A shaft slides through the wall between two liquid chambers of an acid pump. One ring on each side guides it and limits the leak from chamber to chamber.

Depths from the recess floor on the chamber side, in mm:
- Thread in the wall: M40 x 1.5, 11.3 deep
- Centring bore: 36, from 13.5 to 16 deep
- Shaft: 30.95 diameter, travel ±14; spanner flats on it come as near as depth 4
- A stop disc lands on the recess floor, so the ring must stay below it
- Chamber pressure up to 7 bar cold, 2 bar at 100 °C, alternating between the sides
- 5 to 100 °C, hot acids, no grease
- Some leakage is allowed
- 600 a year

Guiding and sealing want different clearances, so the ring does them in different places. The guide bore is 31.3, which leaves 0.35 on the shaft for heat and cold. The chamber end is a thin lip, 33 outside and 31 inside, only 0.05 over the shaft. Chamber pressure closes it further.

The lip's land is 2.5 long and ends at depth 3, so the shaft's flats, which come to depth 4, never open it.

At 15.5 long the ring stays 0.5 below the floor where the disc lands. A thread centres poorly, so a 36 nose in the wall's bore does that. Two 4 mm nicks in the rim take a pin key. The rim lies 5 deep in the wall's thread, which is 38.4 across its crests, so the key's 4 mm pins must be filed flat on the outside, to 38 across.

PTFE runs dry on the shaft and stands the acids. The ring is turned and the nicks are milled.

The model, in build123d:

```python
"""Slip ring. Guides the shaft with room for cold and heat; chamber pressure closes its thin lip on the shaft.

z = 0 is the nose's end, 16 below the recess floor; z runs toward the chamber.
"""

from build123d import *

M40_FINE = (40, 1.5)
RING_L = 15.5
RING_NOSE_D = 36
RING_NOSE_L = 5
RING_ID, RING_LIP_ID, RING_LIP_D, RING_LIP_L, RING_LAND = 31.3, 31, 33, 4.5, 2.5
NICK_D, NICK_DEPTH, NICK_CIRCLE = 4, 3, 39  # for a pin key
UP = (Align.CENTER, Align.CENTER, Align.MIN)


def rod(d, z0, z1):
    return Solid.make_cylinder(d / 2, z1 - z0, Plane.XY.offset(z0))


def rims(part, d, *heights):
    """The circular edges of diameter d at these heights."""
    return [e for e in part.edges().filter_by(GeomType.CIRCLE)
            if abs(2 * e.radius - d) < 1e-3 and any(abs(e.arc_center.Z - z) < 1e-3 for z in heights)]


top = RING_L - RING_LIP_L
with BuildPart() as p:
    add([rod(RING_NOSE_D, 0, RING_NOSE_L), rod(M40_FINE[0], RING_NOSE_L, top), rod(RING_LIP_D, top, RING_L)])
    Hole(RING_LIP_ID / 2)
    Hole(RING_ID / 2, top)
    with Locations((0, 0, top)):
        Cone(RING_ID / 2, RING_LIP_ID / 2, RING_LIP_L - RING_LAND, align=UP, mode=Mode.SUBTRACT)
    chamfer(rims(p, RING_ID, 0) + rims(p, RING_NOSE_D, 0), 0.5)
    chamfer(rims(p, M40_FINE[0], RING_NOSE_L), 1)
    with Locations((0, 0, top)), PolarLocations(NICK_CIRCLE / 2, 2):
        Hole(NICK_D / 2, NICK_DEPTH)

result = p.part
```
